- Drives one leaf of a robot's door through a curved steel rack: module 1, 20°, 280 teeth on the full circle, 6 mm wide.
- It sits on a bought slip hub: seat 12 mm, friction collar 20 mm in diameter, set to slip at 1.9 N m. A nut with a second lining presses on its other face.
- The leaf must slip between 18 and 25 N m.
- Datum: the collar's face. On the left door the rack runs from 1 to 7 mm above it, on the right door from 7 to 13 mm.
- The collar must pass the rack's tooth tips. The motor's position can be set to suit.
- A leaf turns 50° a stroke, indoors, with little grease.
- 2,000 a year, two in each robot.

The tooth count comes from two limits. With 24 teeth the ratio is 280 / 24 = 11.7, so the leaf slips at 22 N m, in the middle of the range. The axes are then 152 mm apart and the rack's tips reach 141 mm, which leaves 11 mm for the collar's radius of 10.

The face is 14 mm wide although each rack is only 6 mm. That covers both rack levels with 1 mm to spare at each end, so one pinion serves both doors.

At slip the tooth force is 1.9 / 0.012 = 158 N. By Lewis that is about 78 MPa at the root over 6 mm, which brass C360 bears. Brass also runs well on a steel rack with little grease. The blank is turned and its 12 mm bore reamed in one chucking, so that the teeth, hobbed afterwards, run true to the hub.

CAD program (CadQuery, mm):

```python
"""Pinion."""

import math
import cadquery as cq

MODULE = 1
PINION_TEETH = 24
BACKLASH = 0.15
PINION_W, PINION_BORE = 14, 12


def tooth_gap(teeth):
    """The gap between two involute teeth of 20 degrees, half a pitch past +x."""
    pitch_r = MODULE * teeth / 2
    base_r = pitch_r * math.cos(math.radians(20))

    def flank(radius, side):
        rolled = math.acos(base_r / max(radius, base_r))
        half = (math.pi / 2 + BACKLASH / MODULE) / teeth + math.tan(rolled) - rolled - (math.tan(math.radians(20)) - math.radians(20))
        angle = math.pi / teeth + side * half
        return radius * math.cos(angle), radius * math.sin(angle)

    root = pitch_r - 1.25 * MODULE
    start, middle, tip = max(base_r, root), pitch_r + 0.2 * MODULE, pitch_r + 1.25 * MODULE
    gap = (
        cq.Workplane("XY")
        .moveTo(*flank(start, 1))
        .threePointArc(flank(middle, 1), flank(tip, 1))
        .lineTo(*flank(tip, -1))
        .threePointArc(flank(middle, -1), flank(start, -1))
    )
    if root < base_r:
        gap = gap.lineTo(*flank(root, -1)).lineTo(*flank(root, 1))
    return gap.close()


gap = tooth_gap(PINION_TEETH).extrude(PINION_W)

pinion = cq.Workplane("XY").circle(MODULE * (PINION_TEETH / 2 + 1)).extrude(PINION_W)
for i in range(PINION_TEETH):
    pinion = pinion.cut(gap.rotate((0, 0, 0), (0, 0, 1), i * 360 / PINION_TEETH))
pinion = pinion.faces(">Z").workplane(origin=(0, 0, PINION_W)).hole(PINION_BORE)  # H7, on the seat of the slip hub

result = pinion
```
